Job: the long middle of a link that keeps two folding legs parallel. An aluminium fork is welded to each end.

With the first fork's end face as datum, the second faces it 602 mm away. Each face is 28 mm wide and 20.8 mm high, and has a square tail, 15.8 mm across and 12 mm long, that locates your part. The pins in the forks end up 850 mm apart; their holes are reamed after welding, so your length need not be exact.

The link carries 2 kN, push or pull, including uneven sharing between legs. In an egg-shaped pipe two links share the 7.4 kN that lifts the machine's nose, so the pull can reach 3.7 kN. It works in hot, wet resin vapour and is carried by hand, so keep it light. We need 120 a year.

Buckling and the soft metal beside the welds govern here. Stock 20 × 20 × 2 mm square tube in 6063-T6 has a 16 mm bore, which takes the 15.8 mm tails with 0.1 mm a side, and needs only a saw cut and one small hole.

Over the 850 mm between pins it buckles at π² × 69,000 × 7870 / 850² = 7.4 kN, 3.7 times the 2 kN push. A 1 mm wall round the same bore would bring that down to 3.1 kN and be harder to weld. Direct stress at the highest pull is 3700 / 144 = 26 MPa. Beside the welds the metal softens to a yield of about 65 MPa, 2.5 times as much, so the softening does no harm.

The tube is cut to 602 mm. Both ends are closed by welding, so a 3 mm hole at mid-length, in one wall and far from the heat, lets the hot air out. Without it, the last weld would blow.

The part in build123d (millimetres):

```python
"""Coupler tube."""

import math
from typing import NamedTuple
from build123d import *

Z = (0, 0, 1)
LEAD_IN = 0.5
SEAL_STEP = 0.6  # extra radius at the mouth of a bore for an O-ring; this tube has none
SPAN = 850
COUPLER = 20
COUPLER_WALL = 2
REAR_FORK, FRONT_FORK = (132, 146), (88, 102)  # slot depth, length


def tan(angle):
    return math.tan(math.radians(angle))


class Bore(NamedTuple):
    """A hole that starts at `at` and runs `along`; depth is that of its full diameter."""
    kind: str
    at: tuple
    along: tuple
    d: float
    depth: float
    blind: bool = False
    thread: float = 0
    pitch: float = 0
    head: tuple = ()
    both_ends: bool = False
    ramp: float = 0


def drilled(at, along, d, depth, blind=False, head=()):
    return Bore("drill", at, along, d, depth, blind, head=head)


def tap_drill(hole):
    return math.ceil(round(hole.d - hole.pitch, 2) * 10) / 10


def holes(bores):
    """Cuts the holes into the open part: threads at their major diameter, drilled blind ends with the drill's point, milled ones flat."""
    tools = []
    for h in bores:
        r = h.d / 2
        core = tap_drill(h) / 2 if h.thread and h.blind else r
        side = [(r + LEAD_IN, 0), (r, LEAD_IN)] if h.kind in ("ream", "bore") else [(r, 0)]
        if h.ramp:
            side = seal_ramp(r, 0, 1, h.ramp)
        if h.head:
            side = [(h.head[0] / 2, 0), (h.head[0] / 2, h.head[1]), (r, h.head[1])]
        if core < r:
            side += [(r, h.thread), (core, h.thread)]
        end = [(r, h.depth - LEAD_IN), (r + LEAD_IN, h.depth)] if h.both_ends else [(core, h.depth)]
        points = [(0, 0), *side, *end, (0, h.depth + 0.6 * core * (h.blind and h.kind not in ("bore", "recess") and h.d <= 24))]
        half = Face(Wire.make_polygon([(x, 0, z) for x, z in points]))
        tools.append(Solid.revolve(half, 360, Axis.Z).moved(Plane(h.at, z_dir=h.along).location))
    for tool in tools:
        add(tool, mode=Mode.SUBTRACT)


def seal_ramp(r, z, inward, angle=20):
    """Corners of the ramp on which a bore closes to its sealing radius r; it begins at z. This tube has no such bore."""
    return [(r + SEAL_STEP, z), (r, z + inward * SEAL_STEP / tan(angle))]


COUPLER_L = SPAN - REAR_FORK[1] - FRONT_FORK[1]
COUPLER_HOLES = [drilled((0, COUPLER_L / 2, -COUPLER / 2), Z, 3, COUPLER_WALL)]  # vent for welding
w = COUPLER
h = COUPLER
wall = COUPLER_WALL
length = COUPLER_L
corner = 1
bores = COUPLER_HOLES

with BuildPart() as tube:
    with BuildSketch(Plane.XZ):
        RectangleRounded(w, h, corner)
        if corner > wall:
            RectangleRounded(w - 2 * wall, h - 2 * wall, corner - wall, mode=Mode.SUBTRACT)
        else:
            Rectangle(w - 2 * wall, h - 2 * wall, mode=Mode.SUBTRACT)
    extrude(amount=-length)
    holes(bores)

result = tube.part
```
